This shaft carries the cam of an indexing drive and can be driven from either end. All distances are from its middle, the same on both sides.

- Cam: 32 mm H6 bore, 50 mm long, centred, with a 10 x 8 x 36 key. A fitter must be able to shift it slightly along the shaft.
- From 25 to 33.25 mm: tab washer with a 5 mm tongue, and M30 x 1.5 lock nut.
- Taper bearing cone: 20 mm bore, 15 mm wide, back at 35.25 mm.
- Lip seal for a 20 mm shaft: 58.5 to 65.5 mm.
- Customer's hub: 19 h6, from 67 to 117 mm, with a 6 x 6 x 45 key.

A belt pulls with 1,430 N at 94.5 mm, and up to 88 N m passes through. Speed is 60 rpm, in oil. Make 400 a year.

Bending peaks at the bearing shoulder. With the full 58 mm lever, 1,430 N gives 112 MPa in the 19.6 mm section there; 88 N m adds 59 MPa of torsion. Tempered 42CrMo4 bar takes that, and the undercut is a round one of 1.2 mm radius and only 0.2 mm deep.

The shaft is turned and threaded from each end, keyways are milled, and seats are ground between centres. The cam's seat has no shoulder: nuts on both sides hold the cam and set its position. Thread run-outs lie just under the cam's ends, so the nuts can draw up fully.

The seal runs on a land of 19.9 mm, which the 20 mm cone passes without scraping. It is tempered, not hardened, which I accept at 0.06 m/s.

All three keyways lie on one side, and the slots for the washers' tongues opposite. An M5 hole in each end serves to draw on or hold a hub.

The part in OpenSCAD (millimetres):

```openscad
// Input shaft.

$fn = 96;

EPS = 0.01;
TIGHT = 0.02;  // interference of a bearing ring
SLIP = 0.01;
EDGE = 0.5;
LEAD_IN = 1;
RUN_OUT = 3;
GROOVE_DEPTH = 1.55;
DRILL_POINT = 140;
WIDTH = 132;
INPUT_BEARING = [20, 52, 16.25, 15, 13];  // 30304
INPUT_SHIM = [42, 52, 1];  // behind each cup, for 0.02 of bearing preload
INPUT_KEY = [6, 6, 45, 3.5];
CAM_KEY = [10, 8, 36, 5];
KEY_GRIP = 0.03;  // P9 keyways
SUNK = 0.5;
CUP_FLOOR = 13;
CAM_L = 50;
CAM_BORE = 32;
NUT_THREAD = 30;
TAB_W = 5;
TAB_FLOOR = 12;
TAB_SLOT = [TAB_W + 1, TAB_W, 15, NUT_THREAD / 2 - TAB_FLOOR];
TAB_SLOT_AT = 30;
INPUT_D = 19;
INPUT_SHOULDER = 67;
INPUT_END = 117;
END_TAP = [5, 4.2, 10, 14, 6.5];  // M5
INPUT_NECK = 27;
INPUT_LAND = 19.9;  // within a seal's h11; the cones pass over it without touching
FILLET_R = 1.2;  // round undercut at the input's shoulders, where bending is greatest
FILLET_DEPTH = 0.2;
INPUT_SEAT = WIDTH / 2 - SUNK - CUP_FLOOR - INPUT_SHIM[2] - INPUT_BEARING[2];
JOURNAL_END = INPUT_SEAT + INPUT_BEARING[3];
NUT_END = INPUT_SEAT - 1;
// diameter, start, end, chamfer
INPUT_HALF = [
    [CAM_BORE - SLIP, RUN_OUT - CAM_L / 2, CAM_L / 2 - RUN_OUT, EDGE],
    [NUT_THREAD, CAM_L / 2 - RUN_OUT, NUT_END, LEAD_IN],
    [INPUT_NECK, NUT_END, INPUT_SEAT, 0],
    [INPUT_BEARING[0] + TIGHT, INPUT_SEAT, JOURNAL_END, 0],
    [INPUT_LAND, JOURNAL_END, INPUT_SHOULDER, 0.4],
    [INPUT_D, INPUT_SHOULDER, INPUT_END, LEAD_IN]
];
FILLET_CENTRE = [(INPUT_BEARING[0] + TIGHT) / 2 - FILLET_DEPTH + FILLET_R, INPUT_SEAT + FILLET_R];
INPUT_KEY_AT = INPUT_END - INPUT_KEY[2] / 2;


// Whether a corner of diameter d stands clear of row k, its neighbour.
function exposed(rows, k, d) = !(k >= 0 && k < len(rows) && rows[k][0] > d);

// The [radius, z] points along a stepped shaft, with its exposed corners chamfered.
function outline(rows) = [
    for (i = [0 : len(rows) - 1])
        let (d = rows[i][0], start = rows[i][1], end = rows[i][2], edge = rows[i][3],
             before = edge > 0 && exposed(rows, i - 1, d),
             after = edge > 0 && exposed(rows, i + 1, d))
        each concat(
            before ? [[d / 2 - edge, start], [d / 2, start + edge]] : [[d / 2, start]],
            after ? [[d / 2, end - edge], [d / 2 - edge, end]] : [[d / 2, end]])
];

// Height of the cone that a drill leaves.
function point(d) = d / 2 / tan(DRILL_POINT / 2);

module stepped(rows) {
    polygon(concat([[0, rows[0][1]]], outline(rows), [[0, rows[len(rows) - 1][2]]]));
}

// The section of a groove in diameter d.
module groove(d, middle, width, depth = GROOVE_DEPTH) {
    translate([d / 2 - depth, middle - width / 2])
        square([depth + EPS, width]);
}

// A countersunk blind tapped hole, down from z = 0.
module tapped_hole(thread, drill, thread_depth, depth, sink) {
    rotate_extrude()
        polygon([[0, EPS], [sink / 2, EPS], [sink / 2, 0], [thread / 2, (thread - sink) / 2],
                 [thread / 2, -thread_depth], [drill / 2, -thread_depth],
                 [drill / 2, -depth], [0, -depth - point(drill)]]);
}

// A keyway on the +X side of a shaft along Z; open_end runs it out through that end.
module keyway(key, shaft_d, middle, open_end = 0) {
    width = key[0];
    length = key[2] + abs(open_end) * width;
    slot_w = width - KEY_GRIP;
    translate([shaft_d / 2 - key[3], 0, middle + open_end * width / 2])
        rotate([90, 0, 90])
            linear_extrude(key[1])
                hull()
                    for (side = [-1, 1])
                        translate([0, side * (length - slot_w) / 2])
                            circle(d = slot_w);
}

module half_section() {
    difference() {
        union() {
            stepped(INPUT_HALF);
            translate(FILLET_CENTRE - [FILLET_R, FILLET_R])
                square(FILLET_R);
        }
        translate(FILLET_CENTRE)
            circle(FILLET_R);
        groove(NUT_THREAD, (CAM_L - RUN_OUT) / 2, RUN_OUT);
    }
}

module shaft() {
    difference() {
        rotate_extrude() {
            half_section();
            mirror([0, 1])
                half_section();
        }
        for (end = [0, 1])
            mirror([0, 0, end]) {
                keyway(INPUT_KEY, INPUT_D, INPUT_KEY_AT, 1);
                rotate([0, 0, 180])
                    keyway(TAB_SLOT, NUT_THREAD, TAB_SLOT_AT);
                translate([0, 0, INPUT_END])
                    tapped_hole(END_TAP[0], END_TAP[1], END_TAP[2], END_TAP[3], END_TAP[4]);
            }
        keyway(CAM_KEY, CAM_BORE, 0);
    }
}

shaft();
```
